- Tells a driverless pallet truck that the pallet has arrived. The pallet pushes it in, and a switch behind it responds.
- Datum: hinge pin axis, 6 diameter and level, 10 in front of a flat steel wall.
- The pin sits in a block 45 long, 20 high and 16 deep, fixed to the wall.
- The pallet's end face meets the flap between 90 and 135 below the pin.
- An inductive switch, 75 below the pin, has its face 21 from the wall. It needs steel close in front of it, without contact.
- A spring 13 in diameter pushes out about 45 below the pin and is centred by an M4 screw.
- The flap must stop by itself both ways, with 15 to 25 of travel at its lower end. Pushed home, it takes the truck's full thrust of 2 kN.
- Wood dust and splinters. 300 a year.

Thrust, hinge and both stops can all come from one bent sheet. The flap is a U of 2 mm DC01, 50 mm wide and 151 mm high, whose two ears straddle the hinge block with half a millimetre a side.

Pushed home, the ears' rear edges lie flat on the wall, so 2 kN goes straight through them and not into pin or switch. About 75 mm of each ear bears: 2,000 / (2 x 2 x 75) = 7 MPa. The inner face then stands 22 mm from the wall, 1 mm clear of the switch.

The ears are cut back at a slant near and above the pin. When the spring swings the flap out, these short tails meet the wall at 8°, which gives 19 mm of travel at the lower end. The pin holes are 6.3 mm, loose enough for dust, and a 4.5 mm hole takes the spring's screw.

CAD program (build123d, mm):

```python
"""Pallet flap.  The backs of its ears stop it both ways on the heel wall."""

import math
from build123d import *

def sin(degrees):
    return math.sin(math.radians(degrees))


def cos(degrees):
    return math.cos(math.radians(degrees))


FLAP_Y = 10
FLAP_W = 50
FLAP_L = 135
FLAP_T = 2
FLAP_OUT = 24
FLAP_SWING = 8
FLAP_SPRING = 45
Z = Vector(0, 0, 1)
CLEAR = {3: 3.4, 4: 4.5, 5: 5.5, 6: 6.6, 8: 9, 10: 11, 12: 13.5}  # ISO 273 medium


def outline(corners, plane=Plane.XY):
    """A sketch through corners (u, v) or (u, v, fillet radius)."""
    with BuildSketch(plane) as sketch:
        with BuildLine():
            Polyline([c[:2] for c in corners], close=True)
        make_face()
        for c in corners:
            if len(c) > 2 and c[2]:
                fillet(sketch.vertices().sort_by_distance((c[0], c[1], 0))[0], c[2])
    face = sketch.sketch.face()
    return face if face.normal_at().dot(plane.z_dir) > 0 else -face


def folded(path, thickness, radius, plane=Plane.XY):
    """The section of a bent sheet: one face follows path, and the metal lies to its left."""
    points = [Vector(*p) for p in path]
    ways = [(b - a).normalized() for a, b in zip(points, points[1:])]
    near, far = [], []
    for p, before, after in zip(points, [ways[0], *ways], [*ways, ways[-1]]):
        turn = before.cross(after).Z
        q = p + Z.cross(before + after) * (thickness / (1 + before.dot(after)))
        radii = (0, 0) if abs(turn) < 1e-6 else (radius + thickness, radius) if turn > 0 else (radius, radius + thickness)
        near.append((p.X, p.Y, radii[0]))
        far.append((q.X, q.Y, radii[1]))
    return outline(near + far[::-1], plane)


def pierce(points, d, plane=Plane.XY, reach=60):
    """Plain clearance holes, square to a plane."""
    with Locations(plane), Locations(*points):
        Cylinder(d / 2, 2 * reach, mode=Mode.SUBTRACT)


FLAP_PIN_D = 6
FLAP_TAIL = 16

w, face = FLAP_W / 2, FLAP_OUT - FLAP_Y
tail = (FLAP_TAIL * sin(FLAP_SWING) - FLAP_Y) / cos(FLAP_SWING)
with BuildPart() as flap:
    extrude(folded([(w, -FLAP_Y), (w, face), (-w, face), (-w, -FLAP_Y)], FLAP_T, FLAP_T, Plane.XY.offset(-FLAP_L)), FLAP_L + FLAP_TAIL)
    extrude(outline([(-FLAP_Y, -60), (-8, 0), (tail, FLAP_TAIL), (-FLAP_Y, FLAP_TAIL)], Plane.YZ), w, both=True, mode=Mode.SUBTRACT)
    pierce([(0, 0)], FLAP_PIN_D + 0.3, Plane.YZ)
    pierce([(0, -FLAP_SPRING)], CLEAR[4], Plane.XZ)

result = flap.part
```
